A drone's telemetry antenna points forward from the nose, then droops ahead of the hub. It needs a small support on the hub's top plate.

- Antenna: SMA bulkhead, 6.35 mm thread 9 mm long, with a nut of 8 mm across flats. Its shoulder bears on the support's front face.
- The antenna's axis is level, 23 mm above the plate.
- Two M3 screws in the plate, 16 mm apart, lie 18 mm behind that front face.
- A cover leaves a notch 48 mm wide round the support.
- The antenna weighs 38 g, with its centre of mass about 105 mm ahead of the support. Landings reach 3 g.
- Outdoor use; 50 a year.

A level thread above a flat plate calls for an angle, so I cut a blank by laser and bend it once. The sheet is 5052-H32, 1.52 mm thick. It takes an inside radius of 1.6 mm without cracking, where 6061-T6 would be at risk.

At 3 g the antenna pulls with 0.038 × 9.81 × 3 = 1.1 N, or 0.12 N m at the bend. Over a width of 28 mm that is about 11 MPa. The width also leaves 10.7 mm beside each side of the connector's hole, and passes the cover's notch with room to spare.

The upright is 31 mm high, with a 6.6 mm hole at 23 mm. The sheet takes 1.52 mm of the 9 mm thread, which leaves plenty for nut and cable. The foot is 24 mm long, with two 3.4 mm holes 18 mm behind the front face. There the screw heads lie clear of the bend and of the connector's nut. Free corners are rounded to 3 mm.

CAD program (CadQuery, mm):

```python
"""Antenna bracket."""

import cadquery as cq

THIN = 1.52
M3_CLEAR = 3.4
ANTENNA_X = -186
ANTENNA_Z = 23
SMA_HOLE = 6.6
BRACKET_W, BRACKET_FOOT, BRACKET_H, BRACKET_BEND, BRACKET_CORNER, BRACKET_SCREWS = 28, 24, 31, 1.6, 3, (18, 16)
SIDES = (1, -1)
BRACKET_BOLTS = [(ANTENNA_X + BRACKET_SCREWS[0], side * BRACKET_SCREWS[1] / 2) for side in SIDES]

outer_bend = BRACKET_BEND + THIN

bracket = (
    cq.Workplane("XZ")
    .moveTo(outer_bend, 0)
    .lineTo(BRACKET_FOOT, 0)
    .lineTo(BRACKET_FOOT, THIN)
    .lineTo(outer_bend, THIN)
    .tangentArcPoint((THIN, outer_bend), relative=False)
    .lineTo(THIN, BRACKET_H)
    .lineTo(0, BRACKET_H)
    .lineTo(0, outer_bend)
    .tangentArcPoint((outer_bend, 0), relative=False)
    .close()
    .extrude(BRACKET_W / 2, both=True)
    .edges("(|X and >Z) or (|Z and >X)")
    .fillet(BRACKET_CORNER)
)
bracket = (
    bracket.copyWorkplane(cq.Workplane("XY"))
    .pushPoints([(x - ANTENNA_X, y) for x, y in BRACKET_BOLTS])
    .circle(M3_CLEAR / 2)
    .cutThruAll()
)
bracket = (
    bracket.copyWorkplane(cq.Workplane("YZ"))
    .pushPoints([(0, ANTENNA_Z)])
    .circle(SMA_HOLE / 2)
    .cutThruAll()
)

result = bracket
```
